Design the support for a scanning lidar on the nose of an indoor robot, ten a year.

- It stands on a flat deck and shares four M8 bolts, on 72 mm across by 84 mm along, with a castor below the deck. The bolts come from above with 16 mm washers.
- The lidar is 50 x 50 mm and weighs 0.13 kg. Its scan centre is 52 mm above its base. It takes M3 screws from below on a 36 mm square, centred 4 mm ahead of the bolt pattern's centre.
- The scan centre belongs 80 to 110 mm above the deck.
- The lidar's base must stay parallel to the deck.
- The deck's front edge is 55 mm ahead of the pattern's centre.

The scan height leaves 28 to 58 mm for the support, and the lidar's screws need open space under its base. A solid block would have to be hollowed for them. A hat section has that space already, so I laser-cut 2 mm DC01 sheet and bend it four times. This soft steel takes the 2 mm inside radius easily.

The hat is 42 mm high, which puts the scan centre 94 mm above the deck. It is 90 mm wide, and its top is 60 mm long, which leaves 1 mm ahead of the offset lidar. The feet reach 52 mm from the centre, just inside the deck's edge. Each washer begins 34 mm from the centre and the foot's bend ends at 32, so the washers lie flat.

The M3 holes are drilled after bending. Small errors in the bends then don't shift the lidar's pattern against the feet. The part is tumbled and powder coated.

The part in FreeCAD (millimetres):

```python
"""Lidar riser."""

import math

import FreeCAD as App
import Part
from FreeCAD import Vector

SIDES = (-1, 1)  # right, left
CLEAR = {3: 3.4, 4: 4.5, 5: 5.5, 6: 6.6, 8: 9}  # clearance holes by thread
CASTOR_Y = -375
CASTOR_PLATE = (92, 104)
CASTOR_HOLES = (72, 84)
RISER_W, RISER_TOP_L, RISER_H, RISER_T, RISER_CORNER = 90, 60, 42, 2, 6
LIDAR_Y = -379
LIDAR_HOLES = 36


def folded(outside, t, r):
    """Section of a bent sheet of thickness t and inner radius r that lies left of the line `outside`."""
    line = [Vector(0, y, z) for y, z in outside]
    normals = [Vector(1, 0, 0).cross(b - a).normalize() for a, b in zip(line, line[1:])]
    mitres = [normals[0], *((m + n) / (1 + m.dot(n)) for m, n in zip(normals, normals[1:])), normals[-1]]
    other = [p + m * t for p, m in zip(line, mitres)]
    lefts = [m.cross(n).x > 0 for m, n in zip(normals, normals[1:])]
    radii = [0, *(r + t * left for left in lefts), 0]
    radii += [0, *(r + t * (not left) for left in lefts[::-1]), 0]

    outline = line + other[::-1]
    edges = []
    ends = []  # where the outline enters and leaves each corner
    for a, p, b, radius in zip(outline[-1:] + outline[:-1], outline, outline[1:] + outline[:1], radii):
        if radius == 0:
            ends.append((p, p))
            continue
        u = (a - p).normalize()
        v = (b - p).normalize()
        half = u.getAngle(v) / 2
        start = p + u * (radius / math.tan(half))
        end = p + v * (radius / math.tan(half))
        middle = p + (u + v).normalize() * (radius / math.sin(half) - radius)
        edges.append(Part.Arc(start, middle, end).toShape())
        ends.append((start, end))
    for (_, a), (b, _) in zip(ends, ends[1:] + ends[:1]):
        edges.append(Part.LineSegment(a, b).toShape())
    return Part.Face(Part.Wire(Part.sortEdges(edges)[0]))


def grid(size, at=(0, 0)):
    """The four corners of a hole pattern."""
    return [(at[0] + i * size[0] / 2, at[1] + j * size[1] / 2) for i in SIDES for j in SIDES]


RISER_LINE = [(-CASTOR_PLATE[1] / 2, 0), (RISER_T - RISER_TOP_L / 2, 0), (RISER_T - RISER_TOP_L / 2, RISER_H - RISER_T)]
RISER_LINE += [(-y, z) for y, z in RISER_LINE[::-1]]
RISER_LIDAR_HOLES = grid((LIDAR_HOLES,) * 2, (0, LIDAR_Y - CASTOR_Y))

section = folded(RISER_LINE, RISER_T, RISER_T).translated(Vector(-RISER_W / 2, 0, 0))
riser = section.extrude(Vector(RISER_W, 0, 0))

# upright edges at the four corners of the feet
corners = [
    e for e in riser.Edges
    if abs(abs(e.CenterOfMass.x) - RISER_W / 2) < 1e-4
    and abs(abs(e.CenterOfMass.y) - CASTOR_PLATE[1] / 2) < 1e-4
]
riser = riser.makeFillet(RISER_CORNER, corners)

holes = [Part.makeCylinder(CLEAR[8] / 2, RISER_H, Vector(x, y, 0)) for x, y in grid(CASTOR_HOLES)]
holes += [Part.makeCylinder(CLEAR[3] / 2, RISER_H, Vector(x, y, 0)) for x, y in RISER_LIDAR_HOLES]
riser = riser.cut(holes)

result = riser
Part.show(result)
```
